- Fills the joint between a row of four power transistors and their heat sink in a motor drive.
- Datum: the line through the row's four M3 screws, which stand 24 mm apart.
- Each transistor is 10.2 mm wide and reaches 3.3 mm to one side of the line and 12.6 mm to the other. Its package is already insulated.
- The milled seat is 87.3 × 19.3 mm. It is centred along the row, and reaches 5.6 mm from the line on the transistors' short side and 13.6 mm on their long side; up to 1 mm of overhang does no harm.
- Each transistor gives off about 4 W by conduction when hot. The joint should add no more than 10 K.
- The heat sink reaches 80 °C.
- It is laid by hand before the transistors are screwed down. 20,000 a year.

One strip for the whole row means one piece to lay instead of four, and the screws keep it in place. Silicone sheet takes 80 °C and yields to small differences in height between packages. A steel-rule die cuts outline and holes together.

The strip is 88 × 20 mm and 0.5 mm thick. It runs 2.9 mm past the end transistors, and 1.4 and 2.7 mm past their long ends, so a pad laid a millimetre off would still cover every package. The screws allow less: four 3.4 mm holes leave them 0.2 mm all round, and a millimetre off they would catch the sheet. So the pad is laid by its holes, centred over the threaded ones in the seat.

In a sheet of 2 W/m K, 0.5 mm under 153 mm² of package is about 1.6 K/W. At 4 W that is 6.4 K, which leaves room for switching losses.

CAD program (CadQuery, mm):

```python
"""Thermal pad."""

import cadquery as cq

M3_CLEAR = 3.4
PAD_T = 0.5
FET_YS = (46, 70, 94, 118)
FET_ROW_Y = sum(FET_YS) / len(FET_YS)
RAIL_L, RAIL_BODY, RAIL_TAB = 88, 14, 6  # the strip's length, and how far it reaches to either side of the screws' line

pad = (
    cq.Workplane("XY")
    .center(0, (RAIL_TAB - RAIL_BODY) / 2)
    .rect(RAIL_L, RAIL_BODY + RAIL_TAB)
    .extrude(PAD_T)
    .edges("|Z")
    .fillet(2)
)

screw_holes = (
    cq.Workplane("XY")
    .pushPoints([(y - FET_ROW_Y, 0) for y in FET_YS])
    .circle(M3_CLEAR / 2)
    .extrude(PAD_T)
)

result = pad.cut(screw_holes)
```
